In a busbar tee, 630 A must pass from the L2 main bar to the L2 tap bar, over the top of L1 and PE. Faults reach 50 kA, with a peak of 105 kA, and the breaker upstream clears them within 0.3 s; the tap must also bear 30 kA for 1 s.

Datum: the crossing, at the bars' lower edge; x toward the run, so the tap lies at −x, and y toward the branch. The main bar's top edge is at z = 100, in the plane x = −1.75. The tap bar's is at z = 60, in the plane y = 1.75, and starts at x = −44. Both are copper, 4 thick. Other main bars fill the crossing up to z = 101.

The links of all poles lie packed and turn about a common centre at (−19, 19); the live ones are at 5.5 pitch, each with 0.75 of coating and tape. Earthed M6 ties cross the branch at y = 33 and 118, z = 110, and the tap at x = −33, z = 95 and x = −118, z = 122, among others at the same distances out. Keep copper at least 6 from them. The lid is at z = 185.

With 4 mm fixed by the packing of the links, a section 60 high gives 240 mm²: 2.63 A/mm² in service, and in a fault 125 A/mm² for 1 s or 208 A/mm² for 0.3 s, which heats it less.

The piece is an arch. Its crosspiece lies from z = 120 to 180, which leaves 7 mm over the tie at z = 110 and 5 under the lid. Two legs, each 60 wide and 48 to 108 out from the crossing, stand between the ties and drop 20 mm to the main bar and 60 to the tap bar. So the section never narrows.

It is laser-cut from 4 mm oxygen-free copper, which stays sound when welded, and bent once to a middle radius of 17.25 to nest with its neighbours. Each foot stops 1.5 mm above its bar and has 45° bevels on both faces with a 0.5 mm root face, so the weld goes right through. Corners of 5 mm in the outline and 1 mm along the edges spare the tape.

CAD program (CadQuery, mm):

```python
"""L2 link."""

import cadquery as cq

BOX = 140  # crossing to the inside of each riser
POLES = ("PE", "L1", "L2", "L3", "N")
LIVE = POLES[1:]
BAR_T, PE_T = 4, 2
MAIN_BAR_H, TAP_BAR_H = 100, 60
EDGE_R = 1  # the corners of bars and links are rounded, so that they don't cut the insulation
EPOXY, TAPE_T, TAPE_LAYERS = 0.25, 0.125, 2  # a seamless coat on each welded conductor, and layers of half-lapped tape over it
FILM = EPOXY + TAPE_LAYERS * 2 * TAPE_T
STACK_PITCH = BAR_T + 2 * FILM
STACK = PE_T + len(LIVE) * STACK_PITCH
BAR_R = 7  # inside of the stack at a corner
STACK_R = BAR_R + STACK / 2
IN_STACK = {pole: PE_T - STACK / 2 + (k + 0.5) * STACK_PITCH for k, pole in enumerate(LIVE)}
LINK_OUT = 108  # crossing to the far edge of a link's legs, which leaves room for ties on both sides of them
LINK_IN = LINK_OUT - TAP_BAR_H
LINK_MID = (LINK_IN + LINK_OUT) / 2
LINK_GAP = 20  # links above the main bars
LINK_R = 5
ROOT_GAP, ROOT_FACE = 1.5, 0.5  # of the double-bevel welds on the bars' edges
LOW = (True, True, False)


def weld_groove(length):
    """What a foot gives up for its weld on a bar's edge at z = 0: the root gap, and a bevel of 45 degrees on each face."""
    bevel_top = ROOT_GAP + BAR_T - ROOT_FACE / 2
    return (
        cq.Workplane("YZ")
        .polyline([
            (-BAR_T, -BAR_T),
            (BAR_T, -BAR_T),
            (BAR_T, bevel_top),
            (ROOT_FACE / 2, ROOT_GAP),
            (-ROOT_FACE / 2, ROOT_GAP),
            (-BAR_T, bevel_top),
        ])
        .close()
        .extrude(length / 2, both=True)
    )


def arch(pole):
    """From the top edge of a tap bar, over the other poles, to the top edge of its main bar."""
    s, half = IN_STACK[pole], BAR_T / 2
    under = MAIN_BAR_H + LINK_GAP
    top = under + TAP_BAR_H
    inner, outer = s - half, s + half
    mid_z = (TAP_BAR_H + top) / 2

    # an upright band, bent at the corner
    body = (
        cq.Workplane("XY", origin=(0, 0, TAP_BAR_H))
        .polyline([
            (-LINK_OUT, -outer),
            (outer, -outer),
            (outer, LINK_OUT),
            (inner, LINK_OUT),
            (inner, -inner),
            (-LINK_OUT, -inner),
        ])
        .close()
        .extrude(top - TAP_BAR_H)
    )
    body = body.edges(cq.selectors.NearestToPointSelector((inner, -inner, mid_z))).fillet(STACK_R + inner)
    body = body.edges(cq.selectors.NearestToPointSelector((outer, -outer, mid_z))).fillet(STACK_R + outer)

    # the opening between the legs, and the shorter leg on the main bar
    body = body.cut(cq.Workplane("XY").box(2 * LINK_IN, 2 * LINK_IN, under, centered=LOW))
    body = body.cut(cq.Workplane("XY").box(2 * STACK, 2 * BOX, MAIN_BAR_H, centered=LOW))

    # corners between the legs and the span
    body = (
        body.edges("not |Z")
        .filter(lambda e: abs(e.Length() - BAR_T) < 1e-3 and e.Center().z > MAIN_BAR_H + 1)
        .fillet(LINK_R)
    )
    # rims of both faces; the upright edges of the legs follow by tangency
    return (
        body.edges("not |Z")
        .filter(lambda e: abs(e.Length() - BAR_T) > 1e-3 and e.Center().z > MAIN_BAR_H + 1)
        .fillet(EDGE_R)
    )


pole = "L2"
s = IN_STACK[pole]
groove = weld_groove(TAP_BAR_H)

result = (
    arch(pole)
    .cut(groove.translate((-LINK_MID, -s, TAP_BAR_H)))
    .cut(groove.rotate((0, 0, 0), (0, 0, 1), 90).translate((s, LINK_MID, MAIN_BAR_H)))
)
```
